One C19 outlet for the front of an upright power strip, rated 16 A. Sizes in mm from the housing's front face and the outlet's centre.

- Plug (IEC 60320 sheet J): core 28 × 20, recess 35.5 × 27.5, 21 deep. Blades 6 × 2, flat across the strip: two at ±6.5, 4 below centre, and the earth 4 above.
- Housing: opening 46.4 wide between 1.6 lips; groove from 1.6 to 4.0 deep, 58.8 wide; 46.4 free behind.
- Three copper wires, 2.5 thick, run lengthwise at 0 and ±7, their fronts 22.5 deep, and bear on the module when a plug is pulled.
- Contacts on the wires, level with the blades, reach forward to 3 deep. Each is 5.8 high and spans 2.75 to one side of its wire and 5.45 to the other: outwards on the outer wires.
- A rear cover, 34.6 wide, 40.6 long and 10 high, lies on the module's back and must be held without screws.
- Plugs push and pull with 60 N.
- 60,000 a year.

The module insulates 230 V, sits against warm contacts and must hold its size, so it is moulded in PBT-GF30 V0.

The plate is 41 mm long, just over the cover, so modules can butt. Its flanges, 50 wide and 2 thick, run in the housing's grooves and carry the plug's force there. Behind it stands a cup with 1.5 mm walls. Its floor ends 22.5 deep, so the wires bear on it when a plug is pulled.

Each contact has a pocket 9.5 × 6 mm, open to the back. That leaves 0.1 mm above and below at the front, which the draft widens to 0.28 mm at the back, so the pocket keeps the contact nearly square to its blade. The core's front is 2 mm thick, with slots of 6.4 × 2.4. Further corings thin its walls to between 1.2 and 3.35 mm; the thickest, left of the earth's pocket, may leave a sink mark on the core's front.

Two hooks, 7 wide and 1.3 thick, hold the cover. At 60 N each carries 30 N: 3.3 MPa of tension, plus about 17 MPa of bending, because the barb pulls 1.1 mm off the arm's middle. The room under each barb opens through the floor of the recess, so the mould needs no slides.

CAD program (FreeCAD, mm):

```python
"""C19 module."""

import math

import FreeCAD as App
import Part
from FreeCAD import Vector

DRAFT, ROOT_R = 0.5, 0.5
WALL, MOUTH, PLAY = 1.6, 46.4, 0.2
FACE_W, FACE_T = MOUTH - 0.6, 2
FLANGE_W = 50
FLANGE_T = 2
PLATE_RIM = 1.8
STEP = WALL + PLAY
C19 = dict(length=41, core=(28, 20, 3.5), recess=(35.5, 27.5, 5), deep=21,
           apart=13, earth=8, slot=(6.4, 2.4), frame=(42, 34.5),
           pocket=(9.5, 6), pocket_x=0.9, corings=[(0, -4.4, 3, 7), (9.7, 4.4, 5, 7)])
THIN, FRAME_W, FRAME_SINK = 1.5, 1, 0.8
HOOK_W, HOOK_T, HOOK_WINDOW, BARB, BARB_L, BARB_PLAY = 7, 1.3, 1.5, 0.8, 2.8, 0.3
COVER_H = 10
TRUNK_PITCH = 7
TRUNK_XS = [TRUNK_PITCH, -TRUNK_PITCH, 0]


def outline(width, height, radius, z, grow=0):
    """A rounded rectangle, such as an outlet's core or recess."""
    x, y = width / 2 - radius, height / 2 - radius
    corners = [(x, y, 0), (-x, y, 90), (-x, -y, 180), (x, -y, 270)]
    arcs = [
        Part.makeCircle(radius + grow, Vector(cx, cy, z), Vector(0, 0, 1), angle, angle + 90)
        for cx, cy, angle in corners
    ]
    edges = []
    for arc, following in zip(arcs, arcs[1:] + arcs[:1]):
        edges += [arc, Part.makeLine(arc.Vertexes[-1].Point, following.Vertexes[0].Point)]
    return Part.Wire(edges)


def drafted(size, z, depth, grow=0, taper=DRAFT):
    """A rounded block from z to z + depth, which narrows on the way."""
    shrink = abs(depth) * math.tan(math.radians(taper))
    ends = [outline(*size, z, grow), outline(*size, z + depth, grow - shrink)]
    return Part.makeLoft(ends, True, True)


def block(width, height, depth, x=0, y=0):
    """A box centred on x, y that goes down from the front."""
    return Part.makeBox(width, height, depth, Vector(x - width / 2, y - height / 2, -depth))


def top_edges(shape):
    return max(shape.Faces, key=lambda face: face.CenterOfMass.z).Edges


def bottom_edges(shape):
    return min(shape.Faces, key=lambda face: face.CenterOfMass.z).Edges


def plate(length):
    """A face between the body's lips, with a flange in the groove on each side."""
    lip = Part.makeBox(FLANGE_W, length, STEP, Vector(FACE_W / 2, -length / 2, -STEP))
    r = 2 ** 0.5 / 2
    for y in (-length / 2, length / 2):  # the flanges' lead-in
        corners = [(y + r, -STEP), (y, r - STEP), (y - r, -STEP), (y, -r - STEP), (y + r, -STEP)]
        square = Part.makePolygon([Vector(FACE_W / 2, cy, cz) for cy, cz in corners])
        lip = lip.fuse(Part.Face(square).extrude(Vector(FLANGE_W, 0, 0)))
    lip = lip.removeSplitter()

    hollow = Part.Face(
        outline(FACE_W - 2 * PLATE_RIM, length - 2 * PLATE_RIM, 1, -FACE_T)
    ).extrude(Vector(0, 0, -STEP - FLANGE_T))
    hollow = hollow.makeFillet(ROOT_R, top_edges(hollow))

    body = drafted((FLANGE_W, length, 1), -STEP - FLANGE_T, STEP + FLANGE_T, taper=2 * DRAFT)
    body = body.cut(lip).cut(lip.mirror(Vector(0, 0, 0), Vector(1, 0, 0))).removeSplitter()
    body = body.makeChamfer(0.5, top_edges(body))
    return body.cut(hollow)


def poles(kind):
    """Line, neutral and earth of one outlet."""
    x, off = kind["apart"] / 2, kind["earth"] / 2
    return [(x, -off), (-x, -off), (0, off)]


def seats(kind):
    """The contact pockets of one outlet, each over its trunk; the neutral one is turned about."""
    return [(x + side * kind["pocket_x"], y) for x, (_, y), side in zip(TRUNK_XS, poles(kind), (1, -1, 1))]


def hook_x(kind):
    return kind["recess"][0] / 2 - 0.3


def hook_windows(kind):
    """The room under each barb, which opens through the floor of the recess."""
    x = hook_x(kind) - HOOK_WINDOW / 2
    top = ROOT_R - kind["deep"]
    depth = ROOT_R + THIN + COVER_H + BARB_PLAY
    ends = []
    for z, shrink in [(top, 0), (top - depth, depth * math.tan(math.radians(DRAFT)))]:
        u, v = HOOK_WINDOW / 2 - shrink, (HOOK_W + 0.4) / 2 - shrink
        corners = [(u, v), (-u, v), (-u, -v), (u, -v), (u, v)]
        ends.append(Part.makePolygon([Vector(cx, cy, z) for cx, cy in corners]))
    window = Part.makeLoft(ends, True, True)
    return [window.translated(Vector(side, 0, 0)) for side in (-x, x)]


kind = C19

back = -kind["deep"] - THIN
module = plate(kind["length"])

# the line between frame and outlets
frame = block(*(size + FRAME_W for size in kind["frame"]), FRAME_SINK).cut(
    block(*(size - FRAME_W for size in kind["frame"]), FRAME_SINK)
)
module = module.cut(frame)

# cup
cup = drafted(kind["recess"], -FACE_T, back + FACE_T, THIN)
module = module.fuse(cup).removeSplitter()

# recess around the core
core = drafted(kind["core"], -kind["deep"], kind["deep"], 0.08)
recess = drafted(kind["recess"], 0, -kind["deep"]).cut(core)
recess = recess.makeFillet(ROOT_R, bottom_edges(recess))
module = module.cut(recess)

# contact pockets and corings
openings = [(x, y, *kind["pocket"], 0.5) for x, y in seats(kind)]
openings += [(side, y, width, height, 1) for x, y, width, height in kind["corings"] for side in {x, -x}]
for x, y, width, height, radius in openings:
    opening = drafted((width, height, radius), -FACE_T, back + FACE_T, taper=-DRAFT)
    module = module.cut(opening.translated(Vector(x, y, 0)))

for x, y in poles(kind):
    module = module.cut(block(*kind["slot"], FACE_T, x, y))

# hooks for the cover
x, catch = hook_x(kind), back - COVER_H - BARB_PLAY
profile = [(x - BARB, back), (x - BARB, catch - 0.5), (x + 0.3, catch - BARB_L),
           (x + HOOK_T - 0.2, catch - BARB_L), (x + HOOK_T, back), (x - BARB, back)]
hook = Part.Face(
    Part.makePolygon([Vector(px, -HOOK_W / 2, pz) for px, pz in profile])
).extrude(Vector(0, HOOK_W, 0))
module = module.fuse(hook).fuse(hook.mirror(Vector(0, 0, 0), Vector(1, 0, 0)))
for window in hook_windows(kind):
    module = module.cut(window)

result = module.removeSplitter()
Part.show(result)
```
